- Carries two 12.5 kg battery packs under the pilot's knees in a small electric multicopter.
- Datum: x from the centre line, y rearward from the aircraft's middle.
- Below: two 30 mm cross tubes at y -455 and -270, tops level, with pilot holes for 4.2 mm tapping screws at x ±160.
- Above: an aluminium tray, 273 mm square, centred at y -358, joined to this part for good.
- Two M6 rods clamp the packs. They screw into clinch nuts with 8.7 mm shanks, set in this part at x 0, y -413 and -303.
- At the sides, 35 mm rails with axes at x ±205. The next floor sheet begins at y -197.
- Load: the packs at 2.7 g in a hard landing, about 660 N. Damp and grit from below.
- 100 a year.

The cross tubes run directly under the tray, so the pan spans only 185 mm between them and the tray's upturned walls help to stiffen it. A flat 2 mm sheet therefore carries the 660 N without folds of its own. I choose 5052, which resists damp and spot welds to an aluminium tray.

It is laser cut, which needs no tool, and powder coated after the tray is welded on.

The blank is 366 x 298 mm. Its sides end at x ±183, clear of the rails, and its rear edge at y -200 leaves 3 mm to the next sheet. Corners are rounded to 10.

Four 4.5 mm holes at x ±160 match the pilots in the tubes. They lie outside the tray, so the pan with its tray can be unscrewed from above. Two 8.7 mm holes take the clinch nuts.

CAD program (build123d, mm):

```python
"""Floor pan."""

import math
from functools import cache
from build123d import *

ARM_Y = 825
FRONT_Z, REAR_Z = 458, 662  # arm axes above the ground
FOLD_X = 460  # joint faces of the arm hinges
ARM_D = 60
STUB_WALL = 6
SOCKET_END = 30
MAIN, POST, BRACE, TUBE_WALL = 35, 30, 25, 2
HOOP_X, FLOOR_X, FLOOR_Z, SKID_X = 112, 205, 165, 325
NOSE_Y, TAIL_Y, END_TUBE = -990, 890, 266  # the two short tubes on which hoops and waist rails end
WAIST_RISE = 52  # waist rails above the arm axes
WAIST_SLOPE = (REAR_Z - FRONT_Z) / (2 * ARM_Y)
waist_z = lambda y: (FRONT_Z + REAR_Z) / 2 + WAIST_RISE + WAIST_SLOPE * y
RAILS = {  # diameter, corners of the left one, bend radii
    "Hoop": (MAIN, [(HOOP_X, NOSE_Y, waist_z(NOSE_Y)), (HOOP_X, -590, 822), (HOOP_X, 264, 1270), (HOOP_X, TAIL_Y, waist_z(TAIL_Y))], [1200, 760]),
    "Waist rail": (MAIN, [(x, y, waist_z(y)) for x, y in ((104, NOSE_Y), (290, 60), (110, TAIL_Y))], [1500]),
    "Floor rail": (MAIN, [(112, -906, 239), (FLOOR_X, -500, FLOOR_Z), (FLOOR_X, 345, FLOOR_Z), (125, 865, 588)], [150, 150]),
    "Skid": (POST, [(SKID_X, 430, POST / 2), (SKID_X, -722, POST / 2), (SKID_X, -822, 170)], [120]),
}
BARS = {  # tubes that run across: diameter, wall, y, z, length
    "Front arm tube": (ARM_D, STUB_WALL, -ARM_Y, FRONT_Z, 2 * (FOLD_X - SOCKET_END)),
    "Rear arm tube": (ARM_D, STUB_WALL, ARM_Y, REAR_Z, 2 * (FOLD_X - SOCKET_END)),
    "Nose tube": (MAIN, TUBE_WALL, NOSE_Y, waist_z(NOSE_Y), END_TUBE),
    "Tail tube": (MAIN, TUBE_WALL, TAIL_Y, waist_z(TAIL_Y), END_TUBE),
}
FRONT_PILLAR_Y, REAR_PILLAR_Y, STRUT_YS = -640, 340, (-455, 170)
SIDE_MEMBERS = {  # diameter, and what each end is notched to, at which y of a rail or x of a bar
    "Front post": (POST, ("Floor rail", -ARM_Y), ("Front arm tube", 131)),
    "Rear post": (POST, ("Floor rail", ARM_Y), ("Rear arm tube", 131)),
    "Front riser": (POST, ("Front arm tube", 133), ("Waist rail", -ARM_Y)),
    "Rear riser": (POST, ("Rear arm tube", 124), ("Waist rail", ARM_Y)),
    "Nose diagonal": (BRACE, ("Floor rail", -765), ("Waist rail", -650)),
    "Knee diagonal": (BRACE, ("Floor rail", -200), ("Waist rail", -580)),
    "Hip diagonal": (BRACE, ("Floor rail", -120), ("Waist rail", 195)),
    "Back post": (POST, ("Floor rail", 105), ("Waist rail", 285)),
    "Tail diagonal": (BRACE, ("Floor rail", 500), ("Waist rail", 365)),
    "Front pillar": (POST, ("Waist rail", FRONT_PILLAR_Y), ("Hoop", FRONT_PILLAR_Y)),
    "Rear pillar": (POST, ("Waist rail", REAR_PILLAR_Y), ("Hoop", REAR_PILLAR_Y)),
}
SEAT_YS, BELT_Y = (-50, STRUT_YS[1]), 270
CROSS_MEMBERS = {  # the rails that they join, and the y of each copy
    "Toe member": ("Floor rail", [-700]),
    "Heel member": ("Floor rail", [-570]),
    "Floor member": ("Floor rail", [STRUT_YS[0], -270, BELT_Y]),
    "Seat member": ("Floor rail", SEAT_YS),
    "Lower tail member": ("Floor rail", [420]),
    "Middle tail member": ("Floor rail", [590]),
    "Upper tail member": ("Floor rail", [770]),
    "Front deck member": ("Waist rail", [550]),
    "Rear deck member": ("Waist rail", [690]),
    "Hoop member": ("Hoop", [-236, -720, 420]),
    "Harness bar": ("Hoop", [825]),  # level with the seat's slots
}
NOTCH_PLAY = 0.5
SHEET = 2
FLOOR_TOP = FLOOR_Z + POST / 2 + SHEET
FLOOR_PANS, FLOOR_HALF, FLOOR_SCREW_X = {"Floor pan": (-498, -200), "Seat pan": (-197, 225)}, 183, 160  # front and rear edge
FOOT_SCREW_X = 95
TAIL_SCREWS = {"Lower tail member": 160, "Upper tail member": 109}
FRONT_TRAY_Y = -358
STRAP_PITCH = 110
DASH_SCREW_ZS = (630, 725)
RANGE_SENSOR_Y = -160
RANGE_SCREWS = 34
SEAT_X = 140
RUNNER_W = 36
SEAT_PAN_SCREW_X = 90


def outline(points, radius=0):
    """A face through these corners, all rounded."""
    with BuildSketch(mode=Mode.PRIVATE) as face:
        area = sum(a[0] * b[1] - b[0] * a[1] for a, b in zip(points, [*points[1:], points[0]]))
        Polygon(*(points if area > 0 else points[::-1]), align=None)
        if radius:
            fillet(face.vertices(), radius)
    return face.sketch.face()


def pair(pitch):
    return [(-pitch / 2, 0), (pitch / 2, 0)]


def both_halves(points):
    return [p for p in points if p[0]] + [(-x, y) for x, y in points[::-1] if x]


@cache
def course(rail):
    """A rail's centre line: straights and arcs."""
    corners, edges = [Vector(p) for p in RAILS[rail][1]], []
    start = corners[0]
    for a, b, c, radius in zip(corners, corners[1:], corners[2:], RAILS[rail][2]):
        u, v = (b - a).normalized(), (c - b).normalized()
        reach = radius * math.tan(math.radians(u.get_angle(v)) / 2)
        edges += [Edge.make_line(start, b - u * reach), Edge.make_tangent_arc(b - u * reach, u, b + v * reach)]
        start = b + v * reach
    return Wire([*edges, Edge.make_line(start, corners[-1])])


@cache
def node(host, station):
    """Point, direction, diameter and hole saw of a tube: at y on a rail, at x on a bar, at z on a side member."""
    if host in BARS:
        d, _, y, z, _ = BARS[host]
        return Vector(station, y, z), Vector(1, 0, 0), d, d
    if host in SIDE_MEMBERS:
        d, a, b = SIDE_MEMBERS[host][0], *(node(*end)[0] for end in SIDE_MEMBERS[host][1:])
        return a + (b - a) * ((station - a.Z) / (b.Z - a.Z)), (b - a).normalized(), d, d
    edge = next(e for e in course(host).edges() if ((e @ 0).Y - station) * ((e @ 1).Y - station) <= 1e-6)
    low, high = (0, 1) if (edge @ 0).Y < (edge @ 1).Y else (1, 0)
    for _ in range(30):
        low, high = (low, (low + high) / 2) if (edge @ ((low + high) / 2)).Y > station else ((low + high) / 2, high)
    d = RAILS[host][0]
    return edge @ low, edge % low, d, d + NOTCH_PLAY * (edge.geom_type != GeomType.LINE)


def slope_place(a, b):
    """On the tops of the cross members at a and b of the floor rails: y runs from the first to the second."""
    a, b = (Vector(0, *tuple(node("Floor rail", y)[0])[1:]) for y in (a, b))
    along = (b - a).normalized()
    return Location(Plane(a, (math.copysign(1, along.Y), 0, 0), Vector(math.copysign(1, along.Y), 0, 0).cross(along))) * Pos(0, 0, POST / 2)


def up_slope(place, member):
    return (place.inverse() * Location(node("Floor rail", CROSS_MEMBERS[member][1][0])[0])).position.Y


@cache
def tail_place():
    """Its origin lies over the bend of the floor rails."""
    place = slope_place(CROSS_MEMBERS["Lower tail member"][1][0], CROSS_MEMBERS["Upper tail member"][1][0])
    return place * Pos(0, (place.inverse() * Pos(RAILS["Floor rail"][1][2])).position.Y, 0)


@cache
def foot_place():
    return slope_place(CROSS_MEMBERS["Heel member"][1][0], CROSS_MEMBERS["Toe member"][1][0])


def dash_place():
    return Location(Plane((0, FRONT_PILLAR_Y + POST / 2, 0), (-1, 0, 0), (0, 1, 0)))


@cache
def sheet_screws():
    """Sheet, member, the member's copy, and the place of each tapping screw that holds a sheet to the cage."""
    both = (1, -1)
    floors = [(pan, [("Floor member", k, Pos(s * FLOOR_SCREW_X, y, FLOOR_TOP)) for k, y in enumerate(CROSS_MEMBERS["Floor member"][1]) if front < y < rear for s in both]) for pan, (front, rear) in FLOOR_PANS.items()]
    seat = [("Seat member", k, Pos(s * SEAT_PAN_SCREW_X, y, FLOOR_TOP)) for k, y in enumerate(SEAT_YS) for s in both]
    foot = [(m, 0, foot_place() * Pos(s * FOOT_SCREW_X, up_slope(foot_place(), m), SHEET)) for m in ("Heel member", "Toe member") for s in both]
    tail = [(m, 0, tail_place() * Pos(s * x, up_slope(tail_place(), m), SHEET)) for m, x in TAIL_SCREWS.items() for s in both]
    dash = [("Front pillar", 0, dash_place() * Pos(-s * node("Front pillar", z)[0].X, z, SHEET)) for z in DASH_SCREW_ZS for s in both]
    return [(sheet, *screw) for sheet, screws in (*floors, ("Seat pan", seat), ("Foot pan", foot), ("Tail pan", tail), ("Dash", dash)) for screw in screws]


def screw_points(sheet, place):
    return [tuple((place.inverse() * screw).position)[:2] for name, _, _, screw in sheet_screws() if name == sheet]


def blank(face, holes):
    """A flat blank; holes by their diameter."""
    with BuildSketch(mode=Mode.PRIVATE) as flat:
        add(face)
        for d, points in holes.items():
            with Locations(*points):
                Circle(d / 2, mode=Mode.SUBTRACT)
    return flat.sketch


def runner_plan(width):
    with BuildSketch(mode=Mode.PRIVATE) as plan:
        with Locations(*[(x, sum(SEAT_YS) / 2) for x, _ in pair(2 * SEAT_X)]):
            SlotCenterToCenter(SEAT_YS[1] - SEAT_YS[0], width, rotation=90)
    return plan.sketch


def floor_flat(pan):
    face, screws = outline(both_halves([(FLOOR_HALF, y) for y in FLOOR_PANS[pan]]), 10), {4.5: screw_points(pan, Pos())}
    if pan == "Floor pan":
        return blank(face, screws | {8.7: [(0, FRONT_TRAY_Y + s * STRAP_PITCH / 2) for s in (1, -1)]})
    return blank(face - runner_plan(RUNNER_W + 10), screws | {3.4: [(x, RANGE_SENSOR_Y) for x, _ in pair(RANGE_SCREWS)], 8: [(0, RANGE_SENSOR_Y)]})


flat = floor_flat("Floor pan")
thickness = SHEET

with BuildPart() as piece:
    extrude(flat, amount=thickness)

result = piece.part
```
